Splash water must stay out of the electronics bay of a pipe crawler where its lift-off cover meets the front plate. The cover is 1.5 mm sheet, 144 mm wide outside, with its top at 121 above the floor, 10 mm eaves at 45° and its lower edge at 100. It comes down from above and stops 0.5 mm short of the plate's flat rear face.

The body's walls, 2 mm thick and flush with the cover outside, end at a height of 98. A soft strip lies along each wall and starts 5 mm behind the plate. The cover is opened for service and must close again by hand. 60 a year.

A soft arch on the plate's rear face, under the end of the cover, seals top, eaves and sides in one piece without a joint at the corners. I cut it from 5 mm foam sheet by laser, since the outline is flat and no mould is needed.

The 5 mm thickness fills the space in front of the side strips, so their ends butt against it. The cover overlaps it by 4.5 mm, because of the 0.5 mm gap at the plate.

The band is 4 mm wide and stands 1.2 mm proud of the cover's inner face. Closing the cover presses it inward by that much, which soft foam allows by hand. Its feet start at 98, level with the wall tops, so the seal runs on past the cover's lower edge. It is glued to the plate and stays there when the cover comes off.

The model, in FreeCAD:

```python
"""Nose seal, drawn lying flat: x runs across the body from its middle, y is the height above the floor, and z runs through the foam's thickness."""

from math import radians, tan
import FreeCAD as App
import Part
from FreeCAD import Vector

Z = Vector(0, 0, 1)
HALF = 72
SKIN = 1.5
BELLY = 20
RIM = 98
DECK = 121
DECK_EAVE = 10
ARCH_W, ARCH_T, ARCH_SQUEEZE = 4, 5, 1.2  # foam under the cover's end: width of the band, thickness, squeeze


def hood_line(half, low, top, eave):
    """The body's outline across: upright sides, chamfered eaves and a flat roof."""
    return [(-half, low), (-half, top - eave), (eave - half, top), (half - eave, top), (half, top - eave), (half, low)]


def hood_block(half, low, top, eave, radius, thickness):
    points = [Vector(x, y, 0) for x, y in hood_line(half, low, top, eave)[::-1]]
    outline = Part.makePolygon(points + points[:1])
    block = Part.Face(outline).extrude(Z * thickness)
    corners = [e for e in block.Edges
               if abs(e.CenterOfMass.z - thickness / 2) < 0.01 and e.CenterOfMass.y > low + 1]
    return block.makeFillet(radius, corners)


def inset_block(inset, low, top, eave, radius, thickness):
    """The same, so far inside a cover's outer face."""
    return hood_block(HALF - inset, low, top - inset, eave - inset * (1 - tan(radians(22.5))), radius, thickness)


ARCH_INSET = SKIN - ARCH_SQUEEZE + ARCH_W
top = DECK
eave = DECK_EAVE

seal = inset_block(ARCH_INSET - ARCH_W, RIM, top, eave, 2 * SKIN, ARCH_T)
seal = seal.cut(inset_block(ARCH_INSET, BELLY, top, eave, 2, ARCH_T))

result = seal
Part.show(result)
```
